- The last wheel in a servo's gear train turns the output shaft, with 0.93 N m in a stall and 0.23 N m for long periods.
- Datum: the underside of the shaft's collar. The collar is ground to 5.8 mm and 1.5 long. Above it, up to 4.0, the shaft has 29 fine straight-sided teeth, 5.7 over the tips and 5.2 at the roots. These are left as moulded, so their size varies a little.
- Driving pinion: 11 teeth, module 0.3, 20°, shifted by +0.6, at 6.0 mm centres, with teeth from -0.25 to 4.0. The ratio is 29:11 and total backlash 0.015 mm.
- A ball bearing starts at 4.15. Only its inner ring, 6.3 mm across, may be touched.
- The case leaves a channel 9.1 mm wide.
- Run-out shows directly as play at the control surface.
- 3,000 a year.

In a stall the teeth carry 0.93 / 0.00435 = 214 N, so the wheel is 4 mm wide, nearly the pinion's whole face, and is case hardened 16MnCr5. It has 29 teeth. The -0.6 shift matches the pinion and brings the outside to 8.94 mm, 0.08 mm clear of the channel on each side.

Centring and driving are kept apart. A counterbore of 5.788 mm, ground true to the teeth after hardening, presses on the collar and sets the run-out. Above it a broached serration takes the torque that the press can't hold. The serration has 0.012 mm of play on the diameter and free tips, so that the as-moulded shaft teeth don't spread the hardened rim.

A 6.3 mm hub stands 0.1 mm above the teeth. It meets only the bearing's inner ring and leaves 0.05 mm of end play.

The model, in CadQuery:

```python
"""Output wheel. Pressed over the shaft's serration onto its collar; its hub faces the upper bearing"""

import math
import cadquery as cq

LEAD_IN = 0.3  # chamfer of pilots, pins and seats
MODULE, SHIFT, PRESSURE_ANGLE, HOB_TIP_R = 0.3, 0.6, 20, 0.11  # of the whole train
PRESS = 0.012
BOSS = 0.1
TOOTH_LAND = 0.24
TOOTH_FLANK = 20
SERRATION_COUNT, SERRATION_TIP_D, SERRATION_HOLE_D = 29, 5.7, 5.3  # drives the shaft from its wheel
SERRATION_PLAY, SERRATION_TIP_ROOM = 0.012, 0.02  # on the diameter, and over each tip: the moulded teeth must not spread the hardened rim
COLLAR_D, COLLAR_L, WHEEL_HUB_D = 5.8, 1.5, 6.3  # the ground collar centres the wheel and is its stop


def polar(r, angle):
    return r * math.cos(angle), r * math.sin(angle)


def tooth_outline(count, shift, tip_d, backlash):
    """A gear's outline, with a tooth on +X: involute flanks, and the fillets that the hob's round tips leave."""
    angle, pitch_r, step = math.radians(PRESSURE_ANGLE), MODULE * count / 2, 2 * math.pi / count
    root_r = MODULE * (count - 2.5 + 2 * shift) / 2
    base_r, outer_r, nose = pitch_r * math.cos(angle), tip_d / 2, HOB_TIP_R
    thickness = MODULE * (math.pi / 2 + 2 * shift * math.tan(angle)) - backlash
    rise = root_r + nose - pitch_r

    def on_fillet(slope):
        across = -rise / math.tan(slope)
        x, y = pitch_r + rise - nose * math.sin(slope), across + nose * math.cos(slope)
        return math.hypot(x, y), (thickness / 2 - rise * math.tan(angle) + nose / math.cos(angle) + across) / pitch_r - math.atan2(y, x)

    def on_flank(r):
        roll = math.acos(base_r / r)
        return r, thickness / (2 * pitch_r) + math.tan(angle) - angle - math.tan(roll) + roll

    def place(r, turn, tooth, side=1):
        return polar(r, tooth * step + side * turn)

    root = [on_fillet(math.pi / 2 - (math.pi / 2 - angle) * k / 5) for k in range(6)]
    flank = [root[-1], *(on_flank(root[-1][0] + (outer_r - root[-1][0]) * (k / 5) ** 2) for k in range(1, 6))]
    outline = cq.Workplane("XY").moveTo(*place(*root[0], 0, -1))
    for tooth in range(count):
        outline = (
            outline
            .spline([place(*p, tooth, -1) for p in root[1:]], includeCurrent=True)
            .spline([place(*p, tooth, -1) for p in flank[1:]], includeCurrent=True)
            .threePointArc(place(outer_r, 0, tooth), place(*flank[-1], tooth))
            .spline([place(*p, tooth) for p in flank[-2::-1]], includeCurrent=True)
            .spline([place(*p, tooth) for p in root[-2::-1]], includeCurrent=True)
            .threePointArc(place(root_r, step / 2, tooth), place(*root[0], tooth + 1, -1))
        )
    return outline.close()


def serrated_outline(count, tip_d, core_d, stock=0):
    """A serration's outline around a core, with a tooth on +X; stock makes the teeth higher."""
    slope, step = math.radians(TOOTH_FLANK), 2 * math.pi / count
    core_r, outer_r = core_d / 2, tip_d / 2 + stock
    apex = tip_d / 2 + TOOTH_LAND / 2 / math.tan(slope)  # where the flanks of a tooth would meet

    def half_angle(r):
        return math.asin(apex * math.sin(slope) / r) - slope

    core, tip = half_angle(core_r), half_angle(outer_r)
    outline = cq.Workplane("XY").moveTo(*polar(core_r, -core))
    for tooth in range(count):
        middle = tooth * step
        outline = (
            outline
            .lineTo(*polar(outer_r, middle - tip))
            .threePointArc(polar(outer_r, middle), polar(outer_r, middle + tip))
            .lineTo(*polar(core_r, middle + core))
            .threePointArc(polar(core_r, middle + step / 2), polar(core_r, middle + step - core))
        )
    return outline.close()


def wheel_hole():
    """A drilled hole, broached to a close fit on the shaft's serration."""
    return serrated_outline(SERRATION_COUNT, SERRATION_TIP_D + SERRATION_PLAY, SERRATION_HOLE_D, SERRATION_TIP_ROOM)


count, width = 29, 4
wheel = (
    tooth_outline(count, -SHIFT, tip_d=round(MODULE * (count + 2 - 2 * SHIFT), 2), backlash=0.015 / 2)
    .extrude(width)
    .union(cq.Workplane("XY").circle(WHEEL_HUB_D / 2).extrude(width + BOSS))
    .cut(wheel_hole().extrude(width + BOSS))
    .faces("<Z").workplane(origin=(0, 0, 0))
    .cskHole(COLLAR_D - PRESS, COLLAR_D + 2 * LEAD_IN, 90, depth=COLLAR_L)
)

result = wheel
```
